This is one of three upright phase bars in a 208 V panelboard. It takes up to 225 A at its foot and hands it to seven branch connectors.

Heights are from the foot joint, where an M6 bolt clamps a 15.8 mm wide copper strap to the bar's rear face. Two insulating supports lie against the front face, with M5 screws at 22 and 575.4 mm. The connectors, 3 mm thick, lie on the same face, with M5 screws at 44.7 mm and every 76.2 mm above. All the M5 screws go in from the front, on the bar's centre line.

Moulded barriers come to 12.6 mm from that line on one side, and have tongues 6.1 mm behind the front face. On the other side an earthed rail stands 25.5 mm away; keep 12.7 mm of air to it.

In a 10 kA fault, with a first peak of 17 kA, the next bar pushes this one with 290 N at each support. Dry, indoors. 12,000 a year.

The space decides the section. Between the barriers and the 12.7 mm of air to the rail there is 25.4 mm of width, and 6.1 mm of depth before the tongues. A standard 25 x 6 mm flat fits.

In copper that carries 225 / 150 = 1.5 A/mm², and 2.0 beside the 6.6 mm bolt hole at the foot. Aluminium would need about 1.6 times the section, 240 mm², which does not fit.

The bar is 599 mm long: 12 mm below the foot bolt and 11.6 mm above the upper support's screw. The nine M5 holes are tapped in the bar itself, so supports and connectors go on from the front without loose nuts. Six millimetres gives more than one diameter of thread. If a support's 290 N all pulled on its screw, that would be 290 / 14.2 = 20 MPa.

Sawing, drilling and tapping in a jig is enough for a straight bar. It is silvered, because tarnished silver still conducts at the bolted joints.

The model, in FreeCAD:

```python
"""Bar C, upright. Origin in the middle of the front face's lower edge, 12 mm below the foot joint; y runs to the rear.

ROWS_Z, BAR_Z0, BAR_Z1 and LAP_Z are heights from the cabinet's lower edge.
"""

import FreeCAD as App
import Part
from FreeCAD import Vector

SIDES = (-1, 1)
M5 = 5
CLEAR_M5 = 5.5
CLEAR_M6 = 6.6
PITCH, ROWS, ROWS_Z = 25.4, 21, 686.7
ROW_ZS = [ROWS_Z + (ROWS // 2 - k) * PITCH for k in range(ROWS)]
COLUMN_H = ROWS * PITCH
BAR_W = 25
BAR_T = 6
BAR_Z0 = 376
BAR_Z1 = 975
BASE_H = 20
BASE_ZS = [ROWS_Z + s * (COLUMN_H + BASE_H) / 2 for s in SIDES]
LAP_Z = 388


def hole(diameter, z):
    """Cutter along y, through the bar's thickness."""
    return Part.makeCylinder(diameter / 2, BAR_T + 2, Vector(0, -1, z - BAR_Z0), Vector(0, 1, 0))


phase = 2

bar = Part.makeBox(BAR_W, BAR_T, BAR_Z1 - BAR_Z0, Vector(-BAR_W / 2, 0, 0))
holes = []
for diameter, heights in ((CLEAR_M5 if phase == 1 else M5, ROW_ZS[phase::3]), (M5, BASE_ZS)):
    holes += [hole(diameter, z) for z in heights]
holes.append(hole(CLEAR_M6, LAP_Z))

result = bar.cut(holes)
Part.show(result)
```
